This gear turns a quadcopter's rotor shaft and also passes the rotor's lift into a bearing.

Heights are from the floor. The driving pinion is PA6: 12 teeth, module 0.3, 20 degrees, shift +0.3, between z = 6.5 and 10.7, with its axis 9.9 mm away. The ratio is 4.5 to 1 and the backlash 0.09 mm. The shaft is a 2.99 mm tube, knurled to about 3.07 at its lower end, which must come to rest at z = 7.4. Above, the bearing's underside is at z = 11.5; only its inner ring, 3 to 4.2 mm across, may be touched, and a gap of 0.12 mm is needed there. The case, its cover and the foot's barb leave you a radius of 8.8 mm above z = 6.1.

Peak torque is 5.2 mN·m, lift 0.5 N, speed 7,800 rpm, without grease. Every gram shortens the flight. 400,000 a year.

It runs dry against PA6, so I take acetal for its low friction and mould it, with teeth and bore in the same half of the tool so that they run true.

The ratio gives 54 teeth, and a shift of -0.3 balances the pinion's. The face is 2.4 mm, inside the pinion's width. At peak the shaft takes 5.2 / (8.1 × cos 20°) = 0.68 N from the teeth, and friction adds a little. Between rim and hub the web is 1 mm thick with five 2.6 mm holes, which saves weight and keeps the sections near each other in thickness.

The hub is 5.2 mm across. Its top steps down to 4.2 mm, so it pushes on the bearing's inner ring alone, and it ends at z = 11.38 for the gap. The 2.96 mm bore is blind, with its floor at z = 7.4. The shaft is pressed down to that floor, so the gear's height and the play need no adjustment.

The model, in FreeCAD:

```python
"""Main gear."""

import math
import FreeCAD as App
import Part
from FreeCAD import Vector

BOSS_DRAFT = 0.6
THIN_WALL = 1.0
PRESS = 0.04
MODULE = 0.3
GEAR_TEETH = 54
PRESSURE_ANGLE = 20
SHIFT = 0.3
DEDENDUM = 1.4
BACKLASH = 0.09
GEAR_Z, GEAR_FACE, GEAR_HUB_Z, GEAR_HUB_D, GEAR_RIM_D, GEAR_HOLES = 7.7, 2.4, 6.6, 5.2, 13.4, 5
LEAD_IN = 0.2
SHAFT_D = 3
SHAFT_Z = 7.4
BEARING_RING_D = 4.2
END_PLAY = 0.12
DECK_UNDER = 11.5


def pin(x, y, z0, z1, d, draft=BOSS_DRAFT):
    """A round post that is d across at z0 and narrows toward z1 (widens with a negative draft)."""
    high = abs(z1 - z0)
    base, way = Vector(x, y, z0), Vector(0, 0, z1 - z0)
    if draft:
        return Part.makeCone(d / 2, d / 2 - high * math.tan(math.radians(draft)), high, base, way)
    return Part.makeCylinder(d / 2, high, base, way)


def tooth_outline(teeth, shift):
    """An involute spur gear with one tooth on +x."""
    pitch_r, angle = MODULE * teeth / 2, math.radians(PRESSURE_ANGLE)
    base_r, root_r, tip_r = pitch_r * math.cos(angle), pitch_r + MODULE * (shift - DEDENDUM), pitch_r + MODULE * min(1 + shift, 1.1)
    involute = lambda r: math.tan(math.acos(base_r / r)) - math.acos(base_r / r)
    half = lambda r: (MODULE * (math.pi / 2 + 2 * shift * math.tan(angle)) - BACKLASH / 2) / (2 * pitch_r) + involute(pitch_r) - involute(max(r, base_r))
    at = lambda r, a: Vector(r * math.cos(a), r * math.sin(a), 0)
    start = max(root_r, base_r)
    middle = (start + tip_r) / 2
    outline = []
    for k in range(teeth):
        a = k * math.tau / teeth
        if start > root_r:
            outline.append(Part.LineSegment(at(root_r, a - half(start)), at(start, a - half(start))))
        outline.append(Part.Arc(*[at(r, a - half(r)) for r in (start, middle, tip_r)]))
        outline.append(Part.LineSegment(at(tip_r, a - half(tip_r)), at(tip_r, a + half(tip_r))))
        outline.append(Part.Arc(*[at(r, a + half(r)) for r in (tip_r, middle, start)]))
        if start > root_r:
            outline.append(Part.LineSegment(at(start, a + half(start)), at(root_r, a + half(start))))
        outline.append(Part.LineSegment(at(root_r, a + half(start)), at(root_r, a + math.tau / teeth - half(start))))
    return Part.Face(Part.Wire([line.toShape() for line in outline]))


# origin at the lower end of the hub; the whole piece
teeth_z, hub_high = GEAR_Z - GEAR_HUB_Z, DECK_UNDER - END_PLAY - GEAR_HUB_Z
outline = tooth_outline(GEAR_TEETH, -SHIFT)
outline.translate(Vector(0, 0, teeth_z))
gear = outline.extrude(Vector(0, 0, GEAR_FACE))
for z, way in ((teeth_z, 1), (teeth_z + GEAR_FACE, -1)):
    gear = gear.cut(pin(0, 0, z, z + way * (GEAR_FACE - THIN_WALL) / 2, GEAR_RIM_D, 10))
gear = gear.fuse(Part.makeCylinder(GEAR_HUB_D / 2, hub_high - 0.4)).removeSplitter()
gear = gear.makeFillet(0.3, [e for e in gear.Edges
                             if abs(e.CenterOfMass.z - teeth_z - GEAR_FACE / 2) < THIN_WALL * 0.6 and len(e.Vertexes) == 1])
gear = gear.fuse(Part.makeCylinder(BEARING_RING_D / 2, hub_high)).removeSplitter()
for k in range(GEAR_HOLES):
    r, a = (GEAR_HUB_D + GEAR_RIM_D) / 4, k * math.tau / GEAR_HOLES
    gear = gear.cut(Part.makeCylinder(1.3, hub_high, Vector(r * math.cos(a), r * math.sin(a), 0)))
# the shaft is pressed down to the floor of the bore, which sets the rotor's end play
gear = gear.cut(pin(0, 0, SHAFT_Z - GEAR_HUB_Z, hub_high, SHAFT_D - PRESS, 0))
gear = gear.cut(pin(0, 0, hub_high, hub_high - 2 * LEAD_IN, SHAFT_D + 2 * LEAD_IN, 35))

result = gear
Part.show(result)
```
